This bar takes 250 A from a contactor pole's flexible braid to the motor cable behind the panel.

Datum: the M6 bolt that holds it to the back of the moulded base. Measure down the panel and backward from there.

- Base: a flat face at 0, with a rib along one side, 10 mm from the bolt's axis.
- Braid: a flat end 20 mm wide, on the front of the bar, with an M6 bolt 29 mm below the datum.
- Nut plate: 20 mm wide, behind the bar, with the threads for both bolts.
- Panel: front face 55 mm behind the datum. The bar passes through it with its lower face 48 mm below the datum.
- Cable: one M10 lug on that lower face. The bar must end 80 to 100 mm behind the panel's front face and have an 11 mm hole.

The cable is heavy and fitters will lean on it. Air is 40 °C and dusty. We need 2,000 a year.

The current goes down a little way, then straight back through the panel, so an L of flat copper bar does it with one bend. It is tinned for the bolted joints.

**Section.** 20 × 5 mm carries 250 / 100 = 2.5 A/mm². The 20 mm width matches the braid's end and a standard M10 washer.

**Short leg, 60 mm.** It has two 6.6 mm holes, 29 mm apart. Both are plain, because the threads are in the steel plate behind. The leg's straight edge lies along the base's rib, so a pull on the cable can't turn it about its one bolt to the base.

**Long leg, 140 mm.** The panel's face is 55 mm back, so the bar ends 140 − 55 = 85 mm behind it, inside the 80 to 100 mm asked for. The 11 mm hole is 15 mm from the end, which leaves 5 mm of copper beyond the washer.

**Leaning fitters.** The long leg alone won't bear them. The lug's bolt is 140 − 15 = 125 mm behind the base, the section modulus is 20 × 5² / 6 = 83 mm³ and half-hard copper yields at about 200 MPa, so the leg bends for good at 200 × 83 / 125 = 133 N, while a fitter can easily lean with 300 N. So the installation's designer is asked for a cleat that clamps the cable, on a bracket from the panel's back that bears 300 N on top of the cable's weight. It sits no more than 20 mm from the end of the lug's barrel, which leaves no room to lean between them. With 100 mm of cable there, a fitter leaning midway would still put half of his 300 N on the lug, and 150 N is more than the leg bears.

The bend has an inside radius of 5 mm, one thickness, which copper takes without cracking.

The model, in CadQuery:

```python
"""Load terminal.

x runs up the panel and z forward from it. The datum bolt's axis is at
x = LOAD_BOLT, y = 0, and the base's flat face at z = BASE_Z[0].
"""

import cadquery as cq

CLEAR = {3: 3.4, 5: 5.5, 6: 6.6, 8: 9, 10: 11, 16: 17.5}  # ISO 273 clearance holes
PANEL_Z = 97
BASE_Z = (152, 179)
TERMINAL_W, TERMINAL_T, TERMINAL_HOLE, TERMINAL_EYE = 20, 5, 11, 15  # 11 mm holes for M10 bolts and cable lugs
LOAD_X = 235
LOAD_END = 295
LOAD_TIP = PANEL_Z - 85
SHUNT_BOLT = 254
LOAD_BOLT = 283

inner_x = LOAD_X + TERMINAL_T
inner_z = BASE_Z[0] - TERMINAL_T

bar = (
    cq.Workplane("XZ")
    .polyline([
        (LOAD_END, BASE_Z[0]),
        (LOAD_X, BASE_Z[0]),
        (LOAD_X, LOAD_TIP),
        (inner_x, LOAD_TIP),
        (inner_x, inner_z),
        (LOAD_END, inner_z),
    ])
    .close()
    .extrude(TERMINAL_W / 2, both=True)
)

# The bend, TERMINAL_T inside
bar = bar.edges("|Y and <X and >Z").fillet(2 * TERMINAL_T)
bar = bar.edges(cq.selectors.NearestToPointSelector((inner_x, 0, inner_z))).fillet(TERMINAL_T)

# Bolt holes in the short leg and the cable lug's hole in the long one
bar = (
    bar.copyWorkplane(cq.Workplane("XY", origin=(0, 0, BASE_Z[0])))
    .pushPoints([(SHUNT_BOLT, 0), (LOAD_BOLT, 0)])
    .hole(CLEAR[6])
    .copyWorkplane(cq.Workplane("YZ", origin=(inner_x, 0, LOAD_TIP + TERMINAL_EYE)))
    .hole(TERMINAL_HOLE)
)

result = bar
```
